A small hand-turned engine display has a block that is open at the rear, so that its crank can be built in. This part closes that end and carries the crank's tail. Datum: crank axis, at the block's seat face.

Requirements:
- Goes on last, over a printed 7.2 mm journal that ends 3 mm behind the seat face.
- A turning disc lies 1.1 mm in front of the seat face and must not be touched; the crank is located at its other end.
- The block offers two arms running 45 degrees down to each side, 13 mm wide and narrowing outwards, with seat area from 17 to 27.8 mm out.
- Seats in the block, 2.5 mm deep, 15.9 mm to each side and 15.9 mm below the axis: left a round 4.2 mm hole, right a slot 4.2 by 4.8 mm, long sideways.
- Radial load 5 N. Indoors, 20 a year.

The load is only 5 N, or 5 / (7.2 × 3) = 0.23 MPa on the bearing, so plain PLA will do. A 3 mm plate ends flush with the journal and stays 1.1 mm off the disc.

Its outline follows the block's two arms and stops 26.5 mm out, which gives 9.5 mm of seat on each. The bearing is reamed to 7.5 mm. Its 0.3 mm of play suits a printed journal, and a lead-in helps it over the tail.

Two dowels, 4 mm across and 2 mm long, are printed in one with the plate. They have 0.2 mm of play for epoxy and stop short of the seats' floors, so the plate beds on its face. Printed on its outer face, the plate has dowels and bearing upright, and both come out round. Each arm also has a shallow 9 mm recess outside.

The part in build123d (millimetres):

```python
"""Rear wall. Its outer face lies at Y = 0. It goes on over the tail shaft when the crank is whole."""

import math
from build123d import *

BANK_ANGLE = 45  # each bank from the vertical
TAIL_HOLE = 7.5
LEAD_IN = 0.3
RIM_CHAMFER = 0.5
WALL_T = 3
ARM_W, ARM_TIP_W = 13, 6.5
ARM_DEPTH = 8
ARM_TAPER_OUT, ARM_SLOPE_OUT, ARM_TIP_OUT = 14, 24.5, 31
ARM_SLOPE = 42
RECESS_OUT = 16.5
RECESS_D, RECESS_DEPTH = 9, 1
DISH_D, DISH_FLOOR_D, DISH_DEPTH = 8, 7, 0.5  # a second, bevelled step in each recess
REAR_TIP_OUT = 26.5  # the rear wall ends blunt where its slope runs on in the block
DOWEL_D = 4
DOWEL_L = 2
DOWEL_OUT = 22.5
SIN, COS = math.sin(math.radians(BANK_ANGLE)), math.cos(math.radians(BANK_ANGLE))
DOWEL_X, DOWEL_DROP = DOWEL_OUT * SIN, DOWEL_OUT * COS
LEFT, RIGHT = -1, 1
ON_BED = (Align.CENTER, Align.CENTER, Align.MIN)


def bore_way(side):
    return Vector(side * SIN, 0, -COS)


def bank_plane(side):
    """Z runs out along the bores of that bank, X along the crank."""
    return Plane((0, 0, 0), x_dir=(0, 1, 0), z_dir=bore_way(side))


def arm_plane(y, way, side):
    """Z looks that way along the crank, and X runs out along that bank."""
    return Location(Plane((0, y, 0), x_dir=bore_way(side), z_dir=(0, way, 0)))


def wall_arm():
    """One arm of an end wall: its outer face lies at Z = 0, and X runs out along the bank."""
    with BuildPart() as arm:
        with BuildSketch() as outline:
            with BuildLine():
                edge = Polyline((-ARM_W / 2, 0), (-ARM_W / 2, ARM_W / 2), (ARM_TAPER_OUT, ARM_W / 2))
                taper = TangentArc(edge @ 1, (ARM_TIP_OUT, ARM_TIP_W / 2), tangent=(1, 0))
                Line(taper @ 1, (ARM_TIP_OUT, 0))
                mirror(about=Plane.XZ)
            make_face()
            chamfer(outline.vertices().group_by(Axis.X)[0], RIM_CHAMFER)  # the sharp apex is broken
        extrude(amount=-ARM_DEPTH)
        split(bisect_by=Plane((ARM_SLOPE_OUT, 0, 0)).rotated((0, ARM_SLOPE, 0)), keep=Keep.BOTTOM)
        with Locations((RECESS_OUT, 0)):
            Hole(RECESS_D / 2, RECESS_DEPTH)
            with Locations(Pos(0, 0, -RECESS_DEPTH) * Rot(180, 0, 0)):
                Cone(DISH_D / 2, DISH_FLOOR_D / 2, DISH_DEPTH, align=ON_BED, mode=Mode.SUBTRACT)
    return arm.part


one_arm = wall_arm()
with BuildPart() as wall:
    with Locations(*[arm_plane(0, 1, side) for side in (LEFT, RIGHT)]):
        add(one_arm)
    split(bisect_by=Plane.XZ.offset(WALL_T), keep=Keep.BOTTOM)
    for side in (LEFT, RIGHT):
        split(bisect_by=bank_plane(side).offset(REAR_TIP_OUT), keep=Keep.BOTTOM)
    with BuildSketch(Plane.XZ.offset(WALL_T)):
        with Locations(*[(side * DOWEL_X, -DOWEL_DROP) for side in (LEFT, RIGHT)]):
            Circle(DOWEL_D / 2)
    extrude(amount=DOWEL_L)
    chamfer(wall.edges().group_by(Axis.Y)[0], LEAD_IN)
    with Locations(Plane.XZ.offset(WALL_T)):
        CounterSinkHole(TAIL_HOLE / 2, TAIL_HOLE / 2 + LEAD_IN, WALL_T, counter_sink_angle=90)

result = wall.part
```
